A welding robot's arm stands on a square steel post. This part is the seat between them, and it decides how upright the arm stands.

All positions are from the arm's vertical axis.
- Above: the arm's foot, 400 square, with a connector box 248 wide, flush with its underside, that reaches out to 300 on the +X side. Four M16 screws come down through it at ±158, ±158 and reach 20 below the joint.
- Two 10 mm dowels locate the foot, at (−136, −136) and (136, 136).
- Below: a steel tube 400 square with 8 mm walls. Once it is closed, no spanner gets inside.
- Peak loads from the arm's motors: 2.5 kN·m of tipping and 2.45 kN·m of twist.
- Room: 476 square, the window in the deck sheet that is lowered over the seat. On the −Y side the torch cleaner's stand begins at 244.
- 150 a year, indoors, in welding dust.

Nuts can't be reached inside the post, so the seat itself must hold the threads. It is S235 plate, laser-cut and welded to the tube, and then faced to 18 mm, because welding pulls it out of flat. The threads and the two reamed dowel holes are made after that as well.

Tipping puts 2,500 / 0.316 / 2 = 4.0 kN on each of two screws, which is little for M16 in 18 mm of thread. At 470 square the plate stands 35 mm past the tube all round, which gives the weld a ledge.

A 260 mm hole in the middle takes out 7.5 kg where nothing bears. Four 6.6 mm holes, at ±130, ±70, drain the seat.

The model, in build123d:

```python
"""Arm pad."""

import math
from itertools import groupby
from typing import NamedTuple
from build123d import *

FOOT_Z = 630
STOCK = 3  # on the machined faces of castings
LEAD = 0.6  # chamfer at a seat's mouth
X, Y, Z = Vector(1, 0, 0), Vector(0, 1, 0), Vector(0, 0, 1)
CUT, BOTH = Mode.SUBTRACT, (-1, 1)
PITCH = {3: 0.5, 4: 0.7, 5: 0.8, 6: 1, 8: 1.25, 10: 1.5, 12: 1.75, 16: 2}
CLEAR = {3: 3.4, 4: 4.5, 5: 5.5, 6: 6.6, 8: 9, 10: 11, 12: 13.5, 16: 17.5}
SINK = {3: 6, 4: 8, 5: 10, 6: 11, 8: 15, 10: 18, 12: 20, 16: 26}


def aim(at, z, x=None):
    """A place at a point, with its Z along z."""
    z = Vector(z)
    return Location(Plane(at, x_dir=x or (X if abs(z.X) < 0.9 else Y), z_dir=z))


def point(place, *p):
    return (place * Pos(*p)).position


def way(place, v=Z):
    return point(place, *v) - place.position


def grid(dx, dy, x=0, y=0):
    return [(x + i * dx / 2, y + j * dy / 2) for i in BOTH for j in BOTH]


class Bore(NamedTuple):
    """A hole from its mouth into the metal. kind: drill, tap, sink (flat bottom), ream, seat (milled to a fit), pocket or face (milled), back (milled from behind, through the cored hole); cored: the size of the hole that is there before."""
    at: Vector
    way: Vector
    d: float
    depth: float
    kind: str = "drill"
    through: bool = True
    cored: float = 0


class Flat(NamedTuple):
    """A milled face about its middle: long along 'along', wide across, with the stock above it taken away."""
    at: Vector
    up: Vector
    along: Vector
    long: float
    wide: float
    stock: float = 2 * STOCK + 2


class Window(NamedTuple):
    """A milled pocket with round corners, from the middle of its mouth into the metal."""
    at: Vector
    way: Vector
    along: Vector
    long: float
    wide: float
    depth: float
    r: float


def within(place, *groups):
    """Holes, given in the station's frame, in the frame of the piece at that place."""
    back = place.inverse()
    return [h._replace(at=point(back, *h.at), way=way(back, h.way)) for group in groups for h in group]


class Screws:
    """Like screws: heads bear at the spots on each place's XY plane, shanks point along its -Z, and pass through grip before their thread."""

    def __init__(self, d, length, grip, spots, *places, head="ISO4762"):
        self.d, self.length, self.grip, self.head, self.spots = d, length, grip, head, spots
        self.places = [place * Pos(*spot) for place in places for spot in spots]

    def some(self, first=0, sets=None):
        return self.places[first * len(self.spots):None if sets is None else (first + sets) * len(self.spots)]

    def clear(self, sink=0, sets=None, first=0, depth=None):
        holes = [Bore(p.position, -way(p), CLEAR[self.d], depth or self.grip) for p in self.some(first, sets)]
        return holes + [Bore(point(p, 0, 0, sink), -way(p), SINK[self.d], sink, "sink", False) for p in self.some(first, sets) if sink]

    def tapped(self, through=0, sets=None, first=0):
        depth = through or math.ceil(self.length - self.grip + 2 * PITCH[self.d])
        return [Bore(point(p, 0, 0, -self.grip), -way(p), self.d, depth, "tap", bool(through)) for p in self.some(first, sets)]


class Pins:
    """Like dowels, ISO 2338 m6, at the spots on each place's XY plane: half is pressed into the piece below that plane, and half slips into the piece above.
    beside: the spot of a spigot or round dowel that centres that piece. They are then diamond pins, with their lands across the line to it, and only clock the piece. shank: the pressed half, if it is thinner."""

    def __init__(self, d, length, spots, *places, beside=None, shank=None):
        self.d, self.length, self.spots, self.diamond, self.shank = d, length, spots, bool(beside), shank or d
        heading = lambda u, v: math.degrees(math.atan2(v - beside[1], u - beside[0])) if beside else 0
        self.places = [place * Pos(*spot, -length / 2) * Rot(0, 0, heading(*spot)) for place in places for spot in spots]

    def holes(self, side, through=0, sets=None):
        """The reamed holes below (-1) or above (1)."""
        return [Bore(point(p, 0, 0, self.length / 2), way(p) * side, self.d if side > 0 else self.shank, through or self.length / 2 + (side > 0), "ream", bool(through)) for p in self.places[:sets and sets * len(self.spots)]]


def machine(*groups):
    """Cuts milled faces and holes from the piece that is being built. A seat has a lead-in; a blind thread has its core hole drilled three pitches deeper."""
    features = [h for group in groups for h in group]
    for _, alike in groupby(features, lambda h: h if not isinstance(h, Bore) or h.kind in ("seat", "pocket") else (h.kind, h.d, tuple(h.way))):
        tools = []
        for h in alike:
            if isinstance(h, Flat):
                tools.append(aim(h.at, h.up, h.along) * Solid.make_box(h.long, h.wide, h.stock, Plane((-h.long / 2, -h.wide / 2, 0))))
                continue
            if isinstance(h, Window):
                tools.append(aim(h.at, h.way, h.along) * Solid.extrude(outline(oblong(-h.long / 2, h.long / 2, -h.wide / 2, h.wide / 2, h.r)), Z * h.depth))
                continue
            r, steps = h.d / 2, []
            if h.kind == "tap" and not h.through:
                steps = [(r - PITCH[h.d] / 2, h.depth), (r - PITCH[h.d] / 2, h.depth + 3 * PITCH[h.d])]
            mouth = [(r + LEAD, 0), (r, LEAD)] if h.kind == "seat" else [(r, 0)]
            tools.append(aim(h.at, h.way) * spun([(0, 0), *mouth, (r, h.depth), *steps, (0, steps[-1][1] if steps else h.depth)]))
        add(tools, mode=CUT)


def outline(points, plane=Plane.XY):
    """A face through corners (u, v) or (u, v, radius)."""
    corners, edges = [], []
    for before, here, after in zip(points[-1:] + points[:-1], points, points[1:] + points[:1]):
        p = Vector(*here[:2])
        if len(here) < 3 or not here[2]:
            corners.append((p, None, p))
            continue
        a, b = (Vector(*before[:2]) - p).normalized(), (Vector(*after[:2]) - p).normalized()
        half = math.acos(a.dot(b)) / 2
        reach = here[2] / math.tan(half)
        corners.append((p + a * reach, p + (a + b).normalized() * (here[2] / math.sin(half) - here[2]), p + b * reach))
    for (start, middle, end), following in zip(corners, corners[1:] + corners[:1]):
        if middle is not None:
            edges.append(Edge.make_three_point_arc(start, middle, end))
        if (following[0] - end).length > 1e-6:
            edges.append(Edge.make_line(end, following[0]))
    return plane * Face(Wire(edges))


def oblong(u0, u1, v0, v1, r=0):
    return [(u0, v0, r), (u1, v0, r), (u1, v1, r), (u0, v1, r)]


def spun(profile):
    """A solid of revolution about Z from corners (radius, z) or (radius, z, fillet)."""
    return Solid.revolve(outline(profile, Plane.XZ), 360, Axis.Z)


def prism(points, plane, start, end, mode=Mode.ADD):
    face = points if isinstance(points, Face) else outline(points)
    extrude(plane.offset(start) * face, end - start, dir=plane.z_dir, mode=mode)


BASE_AT = Pos(0, 0, FOOT_Z)
FOOT_BOLTS = 316
LUG_H = 30
FOOT_SCREWS = Screws(16, 50, LUG_H, grid(FOOT_BOLTS, FOOT_BOLTS), BASE_AT * Pos(0, 0, LUG_H))
FOOT_PINS = Pins(10, 20, [(-136, -136), (136, 136)], BASE_AT)


def plate(edge, t, *holes):
    """A flat piece on z = 0."""
    with BuildPart() as part:
        prism(edge, Plane.XY, 0, t)
        machine(*holes)
    return part.part


PAD = 470
PAD_T = 18
PAD_AT = Pos(0, 0, FOOT_Z - PAD_T)
PAD_HOLES = within(PAD_AT, FOOT_SCREWS.tapped(through=PAD_T), FOOT_PINS.holes(-1, PAD_T))
PAD_DRAINS = [Bore(Vector(x, y, PAD_T), -Z, 6.6, PAD_T) for x, y in grid(260, 140)]  # they drain the seat


def through(place, d, t):
    return [Bore(place.position, -way(place), d, t)]


result = plate(oblong(-PAD / 2, PAD / 2, -PAD / 2, PAD / 2, 15), PAD_T, [Bore(Z * PAD_T, -Z, 260, PAD_T)], PAD_DRAINS, PAD_HOLES)
```
